An encoder reader on top of a camera head's joint needs a cover that also steadies the end of the measuring rod. Heights are from the joint's mounting plane, positions from its axis.

What it meets:
- a fixed rim, Ø49 outside, top at 54.5, rising from a face at 49.5, on which four Ø4.5 screw heads on Ø55 stand up to 52;
- the reader lying on that rim, Ø48.4 with a Ø12.05 hole, top at 56.1;
- three M2 threads in the rim, on Ø44.5, the first at 0°, reached through the reader;
- a 6 × 10 × 3 ball bearing on the rod, from 54.1 to 57.1, with a Ø3.8 screw head turning above it;
- the reader's connector, 6 × 12 mm, centred 16 mm out at 180°, up to 58.7, its lead leaving outward.

A lid lies at 60, and nothing may touch it. The bearing has to be coaxial with the rim. Make 300 a year.

The cover's real task is to hold a bearing in line with the rim. Its skirt and bearing seat are therefore bored in one chucking, from 6061-T6 bar; the space round the hub and the notch are milled.

The Ø49.03 skirt slips over the rim with 0.03 mm of play. It is Ø52 outside and so reaches over the screw heads round the rim; it ends at 53, 1 mm above them. The bearing is pressed into Ø9.99, under a lip with a Ø8.5 opening through which the rod's screw head turns freely. A Ø12 hub round the bearing reaches down into the reader's hole and centres the board too.

The top plate lies on the reader at 56.1 and is 1.8 mm thick, so the cover ends at 57.9. Three M2 screws clamp cover and reader together. Their heads are sunk 0.8 mm and end at 59.1, 0.9 mm below the lid. A 14 mm wide notch, open to the edge, clears the connector and its lead.

CAD program (CadQuery, mm):

```python
"""Encoder cover."""

import math
import cadquery as cq

CLEAR = {2: 2.4, 2.5: 2.9, 3: 3.4, 4: 4.5, 5: 5.5, 6: 6.6}  # ISO 273 medium
PILOT_PLAY = 0.03
N6 = 0.01
BREAK = 0.3


def ring(d, count, start=0):
    """Places on a bolt circle."""
    return [(d / 2 * math.cos(a), d / 2 * math.sin(a)) for a in (math.radians(start + 360 * k / count) for k in range(count))]


CAP_RIM_D = 49
CAP_TOP = 54.5
READER_HOLES = ring(44.5, 3)
READER_T = 1.6
READER_ROOM_D = 48.7
TIP_OD = 10
TIP_B = 3
TIP_Z = 54.1
TIP_TOP, READER_TOP = TIP_Z + TIP_B, CAP_TOP + READER_T
COVER_D, COVER_Z, COVER_TOP, COVER_HUB_D, COVER_HUB_Z, COVER_LIP_D = 52, 53, 57.9, 12, 54.7, 8.5
COVER_BORE_D, OUTLET_X, OUTLET_SIZE = 4.2, -16, (6, 12, 2.6)  # the screws' heads are sunk to the bearing's top; the reader's lead leaves by a notch


def panel(x0, x1, width, radius, z, height):
    """A block with round corners, on the middle line."""
    return (
        cq.Workplane("XY", origin=((x0 + x1) / 2, 0, z))
        .rect(x1 - x0, width)
        .extrude(height)
        .edges("|Z")
        .fillet(radius)
    )


def outlet_notch():
    return panel(-COVER_D, OUTLET_X + OUTLET_SIZE[0], OUTLET_SIZE[1] + 2, 2.5, READER_TOP, COVER_TOP - READER_TOP)


skirt, seat = CAP_RIM_D + PILOT_PLAY, TIP_OD - N6

# half section, with the broken edges drawn in
cover = (
    cq.Workplane("XZ")
    .polyline([
        (skirt / 2, COVER_Z + BREAK),
        (skirt / 2 + BREAK, COVER_Z),
        (COVER_D / 2 - BREAK, COVER_Z),
        (COVER_D / 2, COVER_Z + BREAK),
        (COVER_D / 2, COVER_TOP - BREAK),
        (COVER_D / 2 - BREAK, COVER_TOP),
        (COVER_LIP_D / 2, COVER_TOP),
        (COVER_LIP_D / 2, TIP_TOP),
        (seat / 2, TIP_TOP),
        (seat / 2, COVER_HUB_Z + BREAK),
        (seat / 2 + BREAK, COVER_HUB_Z),
        (COVER_HUB_D / 2, COVER_HUB_Z),
        (COVER_HUB_D / 2, READER_TOP),
        (READER_ROOM_D / 2, READER_TOP),
        (READER_ROOM_D / 2, COVER_HUB_Z),
        (skirt / 2, COVER_HUB_Z),
    ])
    .close()
    .revolve(360, (0, 0, 0), (0, 1, 0))
    .cut(outlet_notch())
)

cover = (
    cover.copyWorkplane(cq.Workplane("XY", origin=(0, 0, COVER_TOP)))
    .pushPoints(READER_HOLES)
    .cboreHole(CLEAR[2], COVER_BORE_D, COVER_TOP - TIP_TOP, COVER_TOP - READER_TOP)
)

result = cover
```
